Gears splash oil straight at a motor's shaft seal. Put something on the shaft that throws the oil off before it floods the lip.

The shaft is 17.01 mm in diameter and turns at 3,000 rpm, both ways. Counting from its end, the seal's face lies at 6 mm, and the seal is 30 mm outside. The shaft lies level, and at rest the oil stands up to 5 mm below its axis. A gear wheel turns 1 mm ahead of the shaft's end. A lock nut, 25 mm in diameter, sits on a parallel shaft 29 mm away and reaches to 4 mm, so stay within a radius of 16 mm. The part must not creep along the shaft; there is no shoulder, groove or thread for it. Count on 3,000 a year.

With no shoulder to lean on, the part has to hold by its own grip. The bore is 16.98 mm, a press of 0.03 mm, over a length of 4.5 - 0.3 = 4.2 mm beside its chamfer. It is pressed on to between 1 and 5.5 mm from the shaft's end.

The throwing is done by a thin disc, 28 mm across and 1.2 mm thick, at the end next to the seal. It covers nearly all of the seal's 30 mm face at a distance of 0.5 mm, so little of the splash gets round it. At rest the oil stands 8.5 - 5 = 3.5 mm above the shaft's underside and reaches the lip through this gap; the disc can't help there, and the seal has to hold it alone. Seen along the shaft, its edge clears the lock nut by 29 - 12.5 - 14 = 2.5 mm. The hub is only 20 mm, which keeps the metal near the wheel small.

Free-cutting steel suits a small ring that is turned complete from bar. A chamfer in the bore helps it onto the shaft.

CAD program (CadQuery, mm):

```python
"""Oil flinger. z = 0 is the hub's end, 1 mm from the shaft's end, and z runs toward the seal."""

import cadquery as cq

ROTOR_SEAT = 0.01
PRESS = 0.03
FRONT_BEARING = (17, 40, 12)
FLINGER_D = 28
FLINGER_HUB_D = 20
FLINGER_L = 4.5
FLINGER_T = 1.2
CHAMFER = 0.3

flinger = (
    cq.Workplane("XY")
    .circle(FLINGER_HUB_D / 2)
    .extrude(FLINGER_L - FLINGER_T)
    .faces("<Z")
    .edges()
    .chamfer(CHAMFER)
    .faces(">Z")
    .workplane()
    .circle(FLINGER_D / 2)
    .extrude(FLINGER_T)
    .faces(">Z")
    .workplane()
    .hole(FRONT_BEARING[0] + ROTOR_SEAT - PRESS)
    .faces(">Z")
    .edges(cq.selectors.RadiusNthSelector(0))
    .chamfer(CHAMFER)
)

result = flinger
```
